Upper shell of a round cleaning robot, visible at the rear and under a loose lid. Datum: robot's centre, on the floor; +y ahead.

- Chassis: screw towers end at z 63 at (±116, 72), (±38, 131), (±138, -76), (-40, -64), (17, -64). Its wall, radius 172 to 175, ends at z 64.4 outside, 65.7 inside.
- Bumper, ahead of y -12.3: inner lip radius 149, z 72.1 to 80; moves 4 back.
- Lid: 281.6 across, z 77.5 to 80, with 10 x 1 magnets at x ±100, y -70, 10, 45, 75, each over an equal one in this part; open round the guard and, 18.9 across, round the button.
- Lidar, from below: ears at z 67, (±28.6, 98 ± 28.6); its guard, 66 across, passes upward at (0, 98), with a 72 mm flange at z 73.8 to 75.5, whose four ears, 10.8 across, fit round the bosses for the lidar.
- Button: 15 across at (72, 86), sprung upward; its 18.6 mm flange, z 74.3 to 75.5, stops against this part.
- Dust bin, lifted out upward: x ±84, y 2 to 58, one 18 mm corner at left front; its lid's two catches, 18 wide, reach y 0.3 and 59.7.
- Water tank: behind y -144, radius 185, top z 59.8; slides in from the rear. A sprung barb on it, x ±10.4, rises to z 60.8 and hooks ahead of this part's rib at y -178.8; a thumb at the rear edge presses it free.

People lift the robot by this shell: 40 N. 30,000 a year.

One piece that carries lid, lidar and button at fixed heights and also shows is a moulding. PC-ABS is tough and takes paint.

The deck lies at z 74 to 77.5, so the lid sits flush with a rim at z 80. Beyond the rim the skin slopes down to the chassis wall, and at the rear it swells out to cover the water tank. Measured upright, the skin is 3.8 mm thick from the rim to radius 164.5, and 2.2 mm from radius 169.5 to its outer edge.

Ahead of y -18 the skin belongs to the bumper, which begins about 5 mm further on and so has room for its 4 mm of travel. There the frame ends in a ledge at z 72, which runs under the bumper's lip. The rim's 144.5 mm radius leaves 4.5 mm for 4 mm of travel. The seam leans 3 degrees, so that the mould can shut on it.

Eight bosses meet the towers; at 40 N their screws hold 5 N each on average. Four more reach down to z 67 for the lidar. Openings let bin, guard and button through, and shallow pockets take the magnets.

The model, in CadQuery:

```python
"""Top frame."""

import math
import cadquery as cq

SHELL = 3
DRAFT = 0.6
PILOT = 2.4
BOSS = 6.4
GRIP = 9
BODY_R, LID_R, RIM_R, TOP_Z = 175, 141, 144.5, 80
SLOPE, SKIN, THICK_SKIN = 0.44, 2.2, 3.8  # fall of the top chamfer, and its thickness at the outer edge and next to the rim, measured upright
DECK_UNDER, DECK_Z, DECK_TOP = 74, 75.5, 77.5
SEAM_Y = -18
LEDGE_Z = 72
MODULE_R, MODULE_HALF, MODULE_FACE = 185, 88, 77
MODULE_TOP = 57.8
TURRET_Y = 98
TURRET_RING = 33
BUTTON = (72, 86)
BUTTON_D = 15
MAGNETS, MAGNET_D = [(x, y) for x in (-100, 100) for y in (-70, 10, 45, 75)], 10
BIN_HALF = 84
BIN_Y = (2, 58)
BIN_R = 5
BIN_KEY_R = 18
CATCH_HALF = 6
TOWERS, TOWER_TOP = [(-116, 72), (116, 72), (-38, 131), (38, 131), (-138, -76), (138, -76), (-40, -64), (17, -64)], 63
LIDAR_SCREWS = [(x, TURRET_Y + y) for x in (-28.6, 28.6) for y in (-28.6, 28.6)]
LIDAR_EAR_Z = 67


def level(z):
    """A horizontal workplane at a height."""
    return cq.Workplane("XY", origin=(0, 0, z))


def turned(*profile):
    """A profile of (radius, z) revolved about the z axis."""
    return cq.Workplane("XZ").polyline(profile).close().revolve(360, (0, 0, 0), (0, 1, 0))


def chamfer_z(r):
    """Height of the robot's top chamfer at a radius."""
    return TOP_Z - SLOPE * (r - RIM_R)


def on_circle(r, x):
    """The point of a circle about the robot's centre that lies behind it at x."""
    return x, -math.sqrt(r * r - x * x)


# The rear half from above: it swells over the water module, and has a notch for the thumb.
side = math.sqrt(BODY_R ** 2 - (SEAM_Y + 2) ** 2)
frame_plan = (
    level(50)
    .moveTo(0, -MODULE_R + 4.5)
    .lineTo(25, -MODULE_R + 4.5)
    .lineTo(*on_circle(MODULE_R, 25))
    .threePointArc(on_circle(MODULE_R, 50), on_circle(MODULE_R, MODULE_FACE))
    .lineTo(*on_circle(BODY_R, MODULE_HALF))
    .threePointArc(on_circle(BODY_R, 140), (side, SEAM_Y + 2))
    .lineTo(0, SEAM_Y + 2)
    .close()
    .extrude(40)
    .mirror("YZ", union=True)
)

# What lies ahead of the frame's seam, which leans 3 degrees so that the mould can shut on it
lean = 30 * math.tan(math.radians(3))
before_seam = (
    cq.Workplane("YZ")
    .polyline([(SEAM_Y + lean, LEDGE_Z - 30), (200, LEDGE_Z - 30), (200, LEDGE_Z + 30), (SEAM_Y - lean, LEDGE_Z + 30)])
    .close()
    .extrude(210, both=True)
)

rim = [(RIM_R, TOP_Z), (LID_R + 0.3, TOP_Z), (LID_R + 0.2, DECK_TOP), (0, DECK_TOP), (0, DECK_UNDER)]
rear = (
    turned(
        *rim,
        (RIM_R - 1, DECK_UNDER),
        (RIM_R - 0.9, TOP_Z - THICK_SKIN + 0.4),
        (164.5, chamfer_z(164.5) - THICK_SKIN),
        (169.5, chamfer_z(169.5) - SKIN),
        (190, chamfer_z(190) - SKIN),
        (190, chamfer_z(190)),
    )
    .edges("%CIRCLE")
    .filter(lambda e: abs(e.radius() - (RIM_R - 0.9)) < 0.01)
    .fillet(0.8)
    .intersect(frame_plan)
    .cut(before_seam)
)
front = (
    turned(
        *rim,
        (RIM_R - SHELL, DECK_UNDER),
        (RIM_R - SHELL + 0.1, LEDGE_Z - SHELL),
        (152.3, LEDGE_Z - SHELL),
        (152.3, LEDGE_Z),
        (RIM_R + 0.1, LEDGE_Z),
    )
    .edges("%CIRCLE")
    .filter(lambda e: abs(e.radius() - (RIM_R - SHELL)) < 0.01)
    .fillet(1.5)
    .intersect(before_seam)
)
body = rear.union(front)

# locates the frame in the chassis
lip_y = (-150, SEAM_Y - 7)
lip = turned((170.2, 62.6), (171.7, 62.6), (171.8, 66.6), (170.1, 67.4)).intersect(
    level(70)
    .pushPoints([(-140, sum(lip_y) / 2), (140, sum(lip_y) / 2)])
    .rect(80, lip_y[1] - lip_y[0])
    .extrude(-10, taper=DRAFT)
)
body = body.union(lip)

# Ends bosses and ribs in the middle of the sloping skin.
under_chamfer = turned(
    (0, 0),
    (190, 0),
    (190, chamfer_z(190) - 1),
    (RIM_R + 5, chamfer_z(RIM_R + 5) - 1),
    (RIM_R + 5, DECK_Z + 1),
    (0, DECK_Z + 1),
)
towers = level(DECK_Z + 1).pushPoints(TOWERS).circle(BOSS / 2).extrude(TOWER_TOP - DECK_Z - 1, taper=DRAFT)
corner = [
    on_circle(MODULE_R - 0.5, MODULE_FACE),
    (MODULE_HALF - 0.3, -151.3),
    (MODULE_HALF - 1.8, -150.4),
    on_circle(MODULE_R - 1.6, MODULE_FACE - 1.4),
]
skirt = level(68).moveTo(0, -179.5).rect(40, 1.4).extrude(MODULE_TOP + 2.2 - 68, taper=DRAFT)
corner_skirts = (
    level(68).polyline(corner).close().extrude(MODULE_TOP + 2.2 - 68, taper=DRAFT).mirror("YZ", union=True)
)
# keep the water module from tipping
ribs = level(DECK_Z).pushPoints([(-66, -149), (66, -149)]).rect(1.6, 8).extrude(MODULE_TOP + 2.2 - DECK_Z, taper=DRAFT)
for part in (towers, skirt, corner_skirts, ribs):
    body = body.union(part.intersect(under_chamfer))

# seats of turret guard and button
seat = DECK_Z - DECK_UNDER
body = (
    body.cut(level(DECK_UNDER).moveTo(0, TURRET_Y).circle(73 / 2).extrude(seat))
    .cut(level(DECK_UNDER).pushPoints(LIDAR_SCREWS).circle(12 / 2).extrude(seat))
    .cut(level(DECK_UNDER).moveTo(*BUTTON).circle((BUTTON_D + 4.6) / 2).extrude(seat))
)

# screw bosses of the lidar, collar of the button, and pilot holes
body = (
    body.union(level(DECK_Z).pushPoints(LIDAR_SCREWS).circle(BOSS / 2).extrude(LIDAR_EAR_Z - DECK_Z, taper=DRAFT))
    .union(level(DECK_TOP).moveTo(*BUTTON).circle((BUTTON_D + 3.4) / 2).extrude(TOP_Z - DECK_TOP, taper=DRAFT))
    .cut(level(TOWER_TOP).pushPoints(TOWERS).circle(PILOT / 2).extrude(GRIP, taper=DRAFT))
    .cut(level(LIDAR_EAR_Z).pushPoints(LIDAR_SCREWS).circle(PILOT / 2).extrude(GRIP, taper=DRAFT))
)

# here a finger gets under the lid
body = body.cut(
    level(TOP_Z + 1)
    .moveTo(0, (LID_R - 5 + RIM_R + 1) / 2)
    .rect(40, RIM_R - LID_R + 6)
    .extrude(DECK_TOP - 0.8 - TOP_Z - 1)
)

# One large corner lets the bin in one way round only.
bin_plan = (
    cq.Sketch()
    .rect(2 * BIN_HALF + 1.2, BIN_Y[1] - BIN_Y[0] + 1.2)
    .vertices("<X and >Y")
    .fillet(BIN_KEY_R + 0.6)
    .reset()
    .vertices(">X or (<X and <Y)")
    .fillet(BIN_R + 0.6)
    .reset()
)
catch_plan = (
    cq.Sketch()
    .rect(2 * (CATCH_HALF + 4), BIN_Y[1] - BIN_Y[0] + 4.8)
    .vertices()
    .fillet(1)
    .reset()
)
through = TOP_Z - DECK_UNDER
for plan in (bin_plan, catch_plan):
    body = body.cut(
        cq.Workplane("XY", origin=(0, sum(BIN_Y) / 2, DECK_UNDER)).placeSketch(plan).extrude(through, taper=DRAFT)
    )
body = (
    body.cut(level(DECK_UNDER).moveTo(0, TURRET_Y).circle(TURRET_RING + 0.2).extrude(through, taper=DRAFT))
    .cut(level(DECK_UNDER).moveTo(*BUTTON).circle((BUTTON_D + 0.5) / 2).extrude(through, taper=DRAFT))
    .cut(level(DECK_TOP).pushPoints(MAGNETS).circle((MAGNET_D + 0.2) / 2).extrude(-1.05))
)

result = body
```
